A corner post, 824 mm high, closes a sheet-metal cabinet at its front left and, turned half round, at its rear right, so 3,000 are needed a year. From its outer corner, the front or rear opening begins at 28 mm and the side opening at 40 mm; a 40 mm sill is welded to its foot and a 28 mm header to its top. The side panel seats 10 mm inside the side face with screws 50 mm from the corner, the rear panel seats 18 mm inside the rear face with screws 37 mm from the corner, both at heights 79, 305, 531 and 757 mm, while equipment shelves slide past 45 mm from the side face; the post bears panels and lid, about 50 N, in a dry room, and at the front a light door that swings fully open comes to rest against its edge.

In normal use the loads are small; what a forced door does to the edge is to be tested. The shape comes from the two panels, which need a straight, recessed seat. One strip of 1.21 mm DC01, laser cut and folded five times, does this without separate frames.

From the corner angle of 40 x 28 mm, the side edge steps in by 10 mm and ends in a lip of 20 mm for the side panel. The other edge turns in by 18 mm and ends in a lip of 14 mm. That lip reaches 42 mm from the side face, which leaves 3 mm to a passing shelf.

At the foot and the top only the plain angle remains, over 40 and 28 mm, because sill and header are welded there. Reliefs of 1.5 mm part these ends from the folded lips. Both lips carry four 3.2 mm pilot holes for 4.2 mm tapping screws. At the front, the holes in the narrower lip stay empty; that is the price of one part for two corners.

CAD program (build123d, mm):

```python
"""Left post. Front left and rear right corner, with a lip for the door or rear panel and one for the side panel."""

from math import acos, tan
from build123d import *

SHEET = 1.21
RELIEF = 1.5  # slot beside a flange that ends inside its blank
PILOT = 3.2
BODY_H = 824
STILE, SILL, HEAD = 28, 40, 28  # the frame beside, under and over the door
POST_SIDE = 40
REVEAL, DOOR_LIP = 18, 14  # a shelf passes between the rear posts' lips
SIDE_STEP, SIDE_LIP = 10, 20
OPENING_H = BODY_H - SILL - HEAD
PANEL_ROWS = [-339, -113, 113, 339]  # screws, from the opening's middle
SIDE_SCREW, REAR_SCREW = 10, 9  # from the opening's edge


def left_of(heading):
    return Vector(-heading.Y, heading.X)


def folded(plane, points, t, radius=None):
    """Section of sheet that is bent along the points; the metal lies left of their way."""
    line = [Vector(*p) for p in points]
    ways = [(b - a).normalized() for a, b in zip(line, line[1:])]
    with BuildSketch(plane) as section:
        with BuildLine():
            for offset in (0, t):
                here = line[0] + left_of(ways[0]) * offset
                for corner, before, after in zip(line[1:], ways, ways[1:]):
                    outside = before.cross(after).Z > 0
                    setback = ((radius or t) + t * outside) * tan(acos(before.dot(after)) / 2)
                    start = corner - before * setback + left_of(before) * offset
                    Line(here, start)
                    here = corner + after * setback + left_of(after) * offset
                    TangentArc(start, here, tangent=before)
                Line(here, line[-1] + left_of(ways[-1]) * offset)
            for end in (0, -1):
                Line(line[end], line[end] + left_of(ways[end]) * t)
        make_face()
    return section.sketch


angle = [(0, POST_SIDE), (0, 0), (STILE, 0)]
neck = [(0, POST_SIDE - 3), (0, 0), (STILE - 3, 0)]
lipped = [(SIDE_STEP, POST_SIDE + SIDE_LIP), (SIDE_STEP, POST_SIDE), *angle, (STILE, REVEAL), (STILE + DOOR_LIP, REVEAL)]
runs = [(neck, 0, BODY_H), (angle, 0, SILL), (angle, BODY_H - HEAD, HEAD), (lipped, SILL + RELIEF, OPENING_H - 2 * RELIEF)]
rows = [SILL + OPENING_H / 2 + z for z in PANEL_ROWS]
with BuildPart() as post:
    for path, start, length in runs:
        extrude(folded(Plane.XY.offset(start), path, SHEET), amount=length, dir=(0, 0, 1))
    with Locations(*[Location((SIDE_STEP, POST_SIDE + SIDE_SCREW, z), (0, 90, 0)) for z in rows]):
        Hole(PILOT / 2, SHEET)
    with Locations(*[Location((STILE + REAR_SCREW, REVEAL, z), (90, 0, 0)) for z in rows]):
        Hole(PILOT / 2, SHEET)

result = post.part
```
